This pinion drives the output gear of a micro servo, the most heavily loaded mesh in it. It turns on a fixed 1.21 mm pin and stands on a thrust shim, whose top is the datum for heights in mm.

- A steel wheel, 1.5 thick with a 3.00 bore, is fixed on its lower end and drives it.
- The output gear lies at 6.3 centres, from 1.7 to 3.9: 33 teeth, module 0.3, 20 degrees, shift −0.55.
- An 8 mm bearing sits on the output's axis from 5.5 up. The moulded housing needs a wall between it and your part.
- The housing's ceiling over the pin is at 6.3 and limits lift; leave 0.1.

Stall puts 59 N on the teeth tangentially. Speed is 306 rpm in grease. Plan for 20,000 a year.

Nine teeth follow from the centres and the 33-tooth mate. A shift of 0.55 module avoids undercut.

At stall the flanks see 0.418 x √(63 x 206,000 / (2.2 x 0.363)) = 1,690 MPa at the pitch point, so I use 42CrMo4 hardened to 52 HRC. That is close to its limit and needs a test.

The blank is turned, its lowest 1.5 to 3.03, and then hobbed right through. The low teeth there press into the wheel. The teeth end at 4.0, just past the output gear, with a bevelled top.

Above them a plain hub, 2.3 across, runs up to 6.2. It stops the gear from lifting and lengthens the 1.25 bore, which steadies it on the pin. Teeth carried up at 3.57 would leave only 0.5 to the bearing for running play and the housing's wall. The hub leaves 1.15.

The part in CadQuery (millimetres):

```python
"""Third pinion."""

import math
import cadquery as cq

MODULE = 0.3
TEETH, SHIFT, ADDENDUM = 9, 0.55, 0.9  # shift and addendum in modules
PRESSURE_ANGLE, BACKLASH = 20, 0.01  # each gear's teeth are thinned by half the play of a mesh
THIRD_FACE, OUTPUT_FACE = 1.5, 2.2
END_PLAY = 0.1
BREAK = 0.1
LARGE_SEAT = 3.0
SEAT_PRESS = 0.03
PIN_BORE = 1.25
THIRD_TEETH, THIRD_LENGTH, THIRD_HUB = THIRD_FACE + 2 * END_PLAY + OUTPUT_FACE + BREAK, 6.2, 2.3

tip = MODULE * (TEETH + 2 * ADDENDUM + 2 * SHIFT) / 2
root = MODULE * (TEETH - 2.5 + 2 * SHIFT) / 2


def polar(r, angle):
    return r * math.cos(angle), r * math.sin(angle)


def gear_outline():
    """Involute teeth, one of them on +X."""
    alpha = math.radians(PRESSURE_ANGLE)
    pitch_r = MODULE * TEETH / 2
    base = pitch_r * math.cos(alpha)
    thickness = MODULE * (math.pi / 2 + 2 * SHIFT * math.tan(alpha)) - BACKLASH
    involute = lambda a: math.tan(a) - a
    half = lambda r: thickness / (2 * pitch_r) + involute(alpha) - involute(math.acos(min(base / r, 1)))
    foot = root + MODULE / 4  # where the rounded root begins
    radii = [base + (tip - base) * (k / 4) ** 1.5 for k in range(5)]
    step = 2 * math.pi / TEETH
    outline = cq.Workplane("XY").moveTo(*polar(foot, -half(base)))
    for a in (k * step for k in range(TEETH)):
        outline = (
            outline.lineTo(*polar(base, a - half(base)))
            .spline([polar(r, a - half(r)) for r in radii[1:]], includeCurrent=True)
            .threePointArc(polar(tip, a), polar(tip, a + half(tip)))
            .spline([polar(r, a + half(r)) for r in radii[-2::-1]], includeCurrent=True)
            .lineTo(*polar(foot, a + half(base)))
            .threePointArc(polar(root, a + step / 2), polar(foot, a + step - half(base)))
        )
    return outline.close()


seat = (LARGE_SEAT + SEAT_PRESS) / 2
blank = [
    (PIN_BORE / 2, 0),
    (seat - BREAK, 0),
    (seat, 2 * BREAK),
    (seat, THIRD_FACE),
    (tip, THIRD_FACE),
    (tip, THIRD_TEETH - 0.3),
    (tip - 0.3, THIRD_TEETH),
    (THIRD_HUB / 2, THIRD_TEETH),
    (THIRD_HUB / 2, THIRD_LENGTH - BREAK),
    (THIRD_HUB / 2 - BREAK, THIRD_LENGTH),
    (PIN_BORE / 2, THIRD_LENGTH),
]

result = (
    cq.Workplane("XZ")
    .polyline(blank)
    .close()
    .revolve(360, (0, 0, 0), (0, 1, 0))
    .intersect(gear_outline().extrude(THIRD_LENGTH))
)
```
